A 3 mm steel oil tank needs threaded seats for its drain plug and its sight glass.

- Both fittings have an M22 × 1.5 stud, 12 mm long, and a 27 mm hexagon. They seal on the face round the thread.
- The tank wall has a 24 mm hole at each place. The seat goes on the wall's outside.
- The drain's centre is 24 mm above the tank's floor plate, which sticks out past the wall. There must be room to weld between the two.
- Oil stands up to 500 mm deep, unpressurised. The drain is opened at each oil change.
- 120 a year.

Three millimetres of wall would hold only two turns of an M22 × 1.5 thread, so the seat must bring its own. It is a plain ring, 12 mm high, which takes the full length of the stud in eight turns.

The outside diameter is 40 mm. At the drain, that leaves 24 − 20 = 4 mm above the projecting floor plate. A 3 mm weld bead fits there, but no torch gets into a gap 4 mm wide and 12 mm deep. So the drain's seat must be welded to the wall before the wall goes on the floor plate, and the floor's seam behind the seat must be run from inside, while the tank is still open. The 40 mm also leaves a 9 mm wall round the thread, stout enough to stay round when its edge is welded, and a flat face 38 mm across that carries the whole hexagon and its seal. A 1 mm chamfer breaks the outer edge.

The ring is turned from S235 bar, like the tank's own steel, and tapped right through. The same piece serves both places.

CAD program (CadQuery, mm):

```python
"""Tank boss."""

import cadquery as cq

boss = (
    cq.Workplane("XY")
    .circle(40 / 2)
    .extrude(12)
    .faces(">Z")
    .edges()
    .chamfer(1)
    .faces(">Z")
    .workplane()
    .hole(22)
)

result = boss
```
